A weight bench's seat is held at its chosen angle by a sprung pin, which the user pulls back by a knob. Design the pin. Distances run from the open mouth of its barrel, inward unless stated.

- Barrel: bore 15 mm; inner face of the end wall at 76 mm, outer face at 82 mm; 9 mm hole through the wall.
- Seat plate: from 2 to 6 mm outside the mouth, with 11 mm holes; it can wander 1.5 mm sideways.
- Load from the plate: 2.8 kN across the pin.
- Spring: 14 mm outside, 1.2 mm wire, 67 mm free, 1 N/mm; it pushes against the end wall.
- Knob: M6 thread, 12 mm deep; its hub rests on the barrel's outer face when the pin is home.
- The pull must stay between 10 and 40 N, and the pin must clear the plate fully.

Everything here is round and stepped, so I turn it from free-cutting steel (11SMnPb30) and zinc plate it.

The nose is 10 mm across and reaches 15 mm out of the barrel, past the plate even when that wanders. At the mouth, 2.8 kN acting 5.5 mm out bends it to about 157 MPa; shear is 36 MPa. A 1 mm chamfer helps it find the hole.

Behind it, a guide 14.6 mm across and 25 mm long steadies the pin in the bore. The spring sits on the guide's shoulder, round an 11 mm body, and is squeezed to 51 mm. The pull therefore starts at 16 N.

The body steps down to an 8 mm stem at 61 mm. That step meets the end wall after 15 mm of travel, with the nose flush with the mouth and the pull at 31 N.

At 82 mm the stem ends in a shoulder for the knob, then a thread relief and the M6 end.

The model, in FreeCAD:

```python
"""Plunger. Nose, guide, spring seat (whose step ends the stroke) and stem; the knob is screwed home against the stem's shoulder."""

import FreeCAD as App
import Part
from FreeCAD import Vector

BARREL_LENGTH = 82
BARREL_FLOOR = 6
NOSE_D, NOSE, GUIDE_D, GUIDE, STROKE = 10, 15, 14.6, 25, 15
SPRING_SEAT = 11
STEM_D = 8
TIP_D = 6
TIP_LENGTH = 11
RELIEF_D = 4.6
RELIEF = 2
PLUNGER_STEP = BARREL_LENGTH - BARREL_FLOOR - STROKE

nose, guide, stem, tip, relief, end = NOSE_D / 2, GUIDE_D / 2, STEM_D / 2, TIP_D / 2, RELIEF_D / 2, BARREL_LENGTH + TIP_LENGTH

# (radius, z) corners
profile = [
    (0, -NOSE), (nose - 1, -NOSE), (nose, 1 - NOSE), (nose, 0),
    (guide, 0), (guide, GUIDE),
    (SPRING_SEAT / 2, GUIDE), (SPRING_SEAT / 2, PLUNGER_STEP),
    (stem, PLUNGER_STEP), (stem, BARREL_LENGTH - 0.2), (stem - 0.2, BARREL_LENGTH),
    (relief, BARREL_LENGTH), (relief, BARREL_LENGTH + RELIEF),
    (tip, BARREL_LENGTH + RELIEF), (tip, end - 0.7), (tip - 0.7, end), (0, end),
]

points = [Vector(r, 0, z) for r, z in profile]
face = Part.Face(Part.makePolygon(points + points[:1]))
result = face.revolve(Vector(0, 0, 0), Vector(0, 0, 1), 360)
Part.show(result)
```
